Under each end of a panel-washing head we want a runner that meets the edge of the next module before metal does, and lifts the head over it. Steps are up to 35 mm high.

It is fixed under an 8 mm aluminium end plate that can take threads in its edge. From the front tip, the edge falls at 21.5° for 93 mm, runs level for 36 mm, then rises at 25.4° for at least 55 mm. At its lowest setting the head tips 3.5° forward. The tip of the edge is then 49 mm above the glass, and the front of the level part 20 mm. Leave at least 10 mm under the runner there.

The hood ends 6.5 mm outboard of the plate's middle. Its front wall stands against the tip of the edge and reaches 6 mm below it. One runner may carry 135 N while sliding over glass and anodised frames, wet and gritty. Dealers replace it. 600 a year.

It slides on glass, so it must be softer than glass and run without grease: acetal. I mill the whole bent shape from 12 mm plate, which needs no mould and no bending. A laser won't do: acetal this thick melts at the cut, burns easily and gives off formaldehyde. The plate's thickness becomes the runner's width, and stays inside the hood's end.

The runner follows the edge at a constant 6 mm. At the lowest setting that leaves over 13 mm under the sole and puts the nose at 42 mm, above a 35 mm step. The ramp then stands at 18°. The rising tail lets the head down again gently.

Three M4 countersunk screws hold it, two in the ramp and one in the tail; the level sole has none. The countersinks are 10 mm wide, so that the heads lie 0.5 mm below the surface and don't scratch the glass until that much has worn away.

The part in CadQuery (millimetres):

```python
"""Skid."""

import math
import cadquery as cq

CLEAR = {3: 3.4, 4: 4.5, 5: 5.5, 6: 6.6, 8: 9}
SKIN = 1.5
HOOD_FRONT = -636
HOOD_LOW = 62
HOOD_T = 1.2
ROLLER_Y = -529
ROLLER_D = 140
ROLLER_Z = ROLLER_D / 2
UNIT_PITCH = 53
UNIT_TILTS = (10, 23, 36)  # the head's brush has three height settings, in degrees; the last is its lowest
BRUSH_CENTRES = 140
BELT_RISE = 20.5
MOTOR_Y, MOTOR_Z = ROLLER_Y + BRUSH_CENTRES * math.cos(math.radians(BELT_RISE)), ROLLER_Z + BRUSH_CENTRES * math.sin(math.radians(BELT_RISE))
GUARD_GAP = 26.5
CHIN_Y, SKID_T, SKID_W, SKID_TAIL = -548, 6, 12, 55  # at the head's greatest drop a skid's nose is 42 above the glass and its sole 13.8
SKID_SCREWS, SKID_SINK = (25, 68, 40), 0.5  # two from the edge's front tip and one from the heel; their heads lie 0.5 inside the surface


def polar(centre, r, degrees):
    return centre[0] + r * math.cos(math.radians(degrees)), centre[1] + r * math.sin(math.radians(degrees))


IN_FRONT = HOOD_FRONT + HOOD_T
ROLLER = (ROLLER_Y, ROLLER_Z)
UNIT_PIVOT = polar(ROLLER, UNIT_PITCH / 2, UNIT_TILTS[0])
ROLLER_LOW = polar(UNIT_PIVOT, -UNIT_PITCH / 2, UNIT_TILTS[-1])
GUARD_RISE = math.degrees(math.atan2(MOTOR_Z - ROLLER_LOW[1], MOTOR_Y - ROLLER_LOW[0]))


def guard_line(along, gap=GUARD_GAP):
    """A point on a line that runs along the brush's drive belt, gap below its middle; at GUARD_GAP + SKIN it is the plate's rising edge, measured from the heel."""
    return polar(polar(ROLLER_LOW, gap, GUARD_RISE - 90), along, GUARD_RISE)


NOSE, KEEL_HEEL, KEEL_TAIL = (IN_FRONT, HOOD_LOW + SKID_T), guard_line(0, GUARD_GAP + SKIN), guard_line(SKID_TAIL, GUARD_GAP + SKIN)
CHIN = (CHIN_Y, KEEL_HEEL[1])
RAMP = math.degrees(math.atan2(CHIN[1] - NOSE[1], CHIN[0] - NOSE[0]))
SKID_SEATS = [(polar(NOSE, s, RAMP), RAMP) for s in SKID_SCREWS[:2]] + [(guard_line(SKID_SCREWS[2], GUARD_GAP + SKIN), GUARD_RISE)]


def under(corner, angle):
    """The sole's corner below a bend between the level and a slope."""
    return corner[0] + SKID_T * math.tan(math.radians(angle) / 2), corner[1] - SKID_T


def make_skid():
    """Meets a step before any metal does, lifts the head on a slope of 18 degrees, and lets it down again.

    It is drawn in its place on the robot, with the head not tipped: the front is -y, the glass is z = 0 and the plate's middle x = 0.
    The front tip of the plate's edge lies at y = -634.8, z = 68.
    """
    tip = polar(NOSE, SKID_T / 2, RAMP)
    sole_heel, sole_chin = under(KEEL_HEEL, GUARD_RISE), under(CHIN, RAMP)
    skid = (
        cq.Workplane("YZ")
        .polyline([
            KEEL_TAIL, KEEL_HEEL, CHIN, tip,
            polar(tip, SKID_T, RAMP - 90), sole_chin, sole_heel, polar(KEEL_TAIL, SKID_T, GUARD_RISE - 90),
        ])
        .close()
        .extrude(SKID_W / 2, both=True)
    )
    for corner, r in [(KEEL_HEEL, SKID_T), (CHIN, SKID_T), (sole_heel, 2 * SKID_T), (sole_chin, 2 * SKID_T)]:
        skid = skid.edges("|X").edges(cq.selectors.NearestToPointSelector((0, *corner))).fillet(r)

    for seat, angle in SKID_SEATS:
        sole = cq.Plane(
            origin=(0, *polar(seat, SKID_T, angle - 90)),
            xDir=(1, 0, 0),
            normal=(0, *polar((0, 0), 1, angle - 90)),
        )
        skid = skid.copyWorkplane(cq.Workplane(sole)).pushPoints([(0, 0)]).cskHole(CLEAR[4], 9 + 2 * SKID_SINK, 90)
    return skid


result = make_skid()
```
